Each rotor of a small quadcopter hangs its arm from a shaft in two ball bearings. Heights are from the lower bearing's underside, in mm.

- Bearings: 2 bore, inner ring 2.9 across, at 0 to 2.5 and 11.1 to 13.6.
- Rotor gear: plastic hub resting on the upper bearing at 13.6, with a blind 1.75 bore whose floor is at 21.9. It is pressed on from above after the shaft has gone up through both bearings.
- Load: 0.5 N of lift, upward, and 0.6 N sideways from the gear's teeth, at 15.2; up to 6,100 rpm. The gear's torque of 6 mN·m goes from its hub straight to the propeller, not through the shaft.
- End play: 0.2, set by the parts themselves, without pressing through the bearings.
- Quantity: 800,000 a year.

Lift pulls the shaft upward, so it needs a shoulder under the lower bearing. Heading forms one from wire without waste: 2.8 mm across and 0.8 mm high, small enough to touch only the inner ring. Stainless 420 can be headed soft, then hardened and ground to 2 mm for the bearings.

Above the bearings the shaft drops to 1.8 mm, so that the knurl which grips the gear can pass through them. The gear's bore is 0.05 mm smaller. Beyond the knurl, a 1.7 mm end slips into the bore without stretching it and stiffens the hub.

The shoulder lies 0.2 mm below the bearing, and the shaft's top is at 21.9 mm. When the gear is pressed home, the floor of its bore meets the shaft's end. That sets the end play, and the press force stays off the balls.

CAD program (CadQuery, mm):

```python
"""Rotor shaft. Hardened, ground for the bearings and knurled where the gear sits. It runs on into the gear's hub, and stiffens it.

The lower bearing's underside, the brief's zero, is at z = 15.6 here (TOWER_BOTTOM).
The knurl is not drawn: it runs from z = 30 to 35.2, and is 1.8 across its crests.
"""

import cadquery as cq

LEAD_IN = 0.3
TOWER_BOTTOM = 15.6
TOWER_TOP = 29.2
BEARING_BORE = 2
SHAFT_HEAD, SHAFT_HEAD_H = 2.8, 0.8  # the head takes the thrust to the lower bearing
END_PLAY = 0.2  # what is left when the shaft's end meets the floor of the gear's bore
SHAFT_TIP, SHAFT_TOP, KNURL = 1.8, 37.5, (30, 35.2)  # the tip is thinner, so that its knurl passes the bearings
SHAFT_PILOT = 1.7  # beyond the knurl it slips into the gear's bore without stretching it


def turned(*profile):
    """An upright round body from the points (radius, z) of its side."""
    return (
        cq.Workplane("XZ")
        .polyline([(0, profile[0][1]), *profile, (0, profile[-1][1])])
        .close()
        .revolve(360, (0, 0), (0, 1))
    )


def shaft_profile(d=BEARING_BORE):
    r, tip, head, shoulder = d / 2, SHAFT_TIP / 2, SHAFT_HEAD / 2, TOWER_BOTTOM - END_PLAY
    return [
        (head - 0.2, shoulder - SHAFT_HEAD_H), (head, shoulder - SHAFT_HEAD_H + 0.2), (head, shoulder), (r, shoulder),
        (r, TOWER_TOP - LEAD_IN), (tip, TOWER_TOP), (tip, KNURL[1] + 0.2),
        (SHAFT_PILOT / 2, KNURL[1] + 0.4), (SHAFT_PILOT / 2, SHAFT_TOP - 0.15), (SHAFT_PILOT / 2 - 0.15, SHAFT_TOP)]


result = turned(*shaft_profile())
```
